Under the middle of a pool floor cleaner, something must stir settled dirt from the tiles as the machine runs to and fro, pushed by less than 10 N. It fits a downward-open channel 123 mm long and 4.8 mm wide at its mouth, which is 11 mm above the pool floor; the channel's roof is at 17 mm. Three 3.4 mm square holes, 48 mm apart on the centre line, pass through the roof, which is 2.45 mm thick. The owner fits it by hand without tools, it must pass edges 5 mm high in both directions, and 20,000 are needed a year.

With so little push available, the sweeper must fold and not prop the machine up. I make one comb of soft TPE, injection moulded lying flat, so teeth and barbs need no slides.

Thirty teeth, 3 mm wide and 1 mm thick, hang 11.5 mm below the back and just reach the floor. A 5 mm edge bends their tips back by some 9 mm, which at about 5 MPa stiffness takes roughly 0.7 N for all thirty, and about 1 N with their friction on the edge (coefficient 0.5); teeth 2 mm thick would take eight times that. Gaps of about 1 mm let each tooth bend alone, and the comb works the same both ways.

The back is 122 x 4 mm and fills the channel with a little play. Three 3.3 mm square pegs go through the roof. Their tapered barbs stand out 0.7 mm on each side and spring out above it, with 0.15 mm of play.

The part in FreeCAD (millimetres):

```python
"""Brush bar."""

import FreeCAD as App
import Part
from FreeCAD import Vector

FLOOR = 11
TUB_WALL = 3.5
BRUSH_L, BRUSH_BACK, BRUSH_Z, BRUSH_TEETH, TOOTH_W, TOOTH_T = 122, 4, 17, 30, 3, 1
BRUSH_PEGS, PEG_PITCH, PEG_HOLE = 3, 48, 3.4


def row(count, pitch):
    """Even steps about zero."""
    return [(k - (count - 1) / 2) * pitch for k in range(count)]


def make_brush_bar():
    """Soft teeth that reach the floor, and fold over an edge with about 1 N; three barbed pegs plug the holes in the channel's roof."""
    back_z, roof_z, half = FLOOR + 0.5, BRUSH_Z + TUB_WALL * 0.7 + 0.15, PEG_HOLE / 2 - 0.05
    back = Part.makeBox(BRUSH_L, BRUSH_BACK, BRUSH_Z - back_z, Vector(-BRUSH_L / 2, -BRUSH_BACK / 2, back_z))

    # each tooth is rooted halfway up the back
    tooth = Part.makeBox(TOOTH_W, TOOTH_T, (back_z + BRUSH_Z) / 2, Vector(-TOOTH_W / 2, -TOOTH_T / 2, 0))
    tip_edges = [e for e in tooth.Edges if abs(e.CenterOfMass.z) < 1e-6 and abs(e.Length - TOOTH_T) < 1e-6]
    tooth = tooth.makeFillet(0.6, tip_edges)
    teeth = [tooth.translated(Vector(x, 0, 0)) for x in row(BRUSH_TEETH, (BRUSH_L - TOOTH_W - 1) / (BRUSH_TEETH - 1))]

    barb = [(half, BRUSH_Z - 1), (half, roof_z), (half + 0.7, roof_z), (half + 0.7, roof_z + 0.8), (half - 0.8, roof_z + 4)]
    outline = [Vector(x, -half, z) for x, z in barb] + [Vector(-x, -half, z) for x, z in reversed(barb)]
    peg = Part.Face(Part.makePolygon(outline + outline[:1])).extrude(Vector(0, 2 * half, 0))
    pegs = [peg.translated(Vector(at, 0, 0)) for at in row(BRUSH_PEGS, PEG_PITCH)]

    return back.multiFuse(teeth + pegs).removeSplitter()


result = make_brush_bar()
Part.show(result)
```
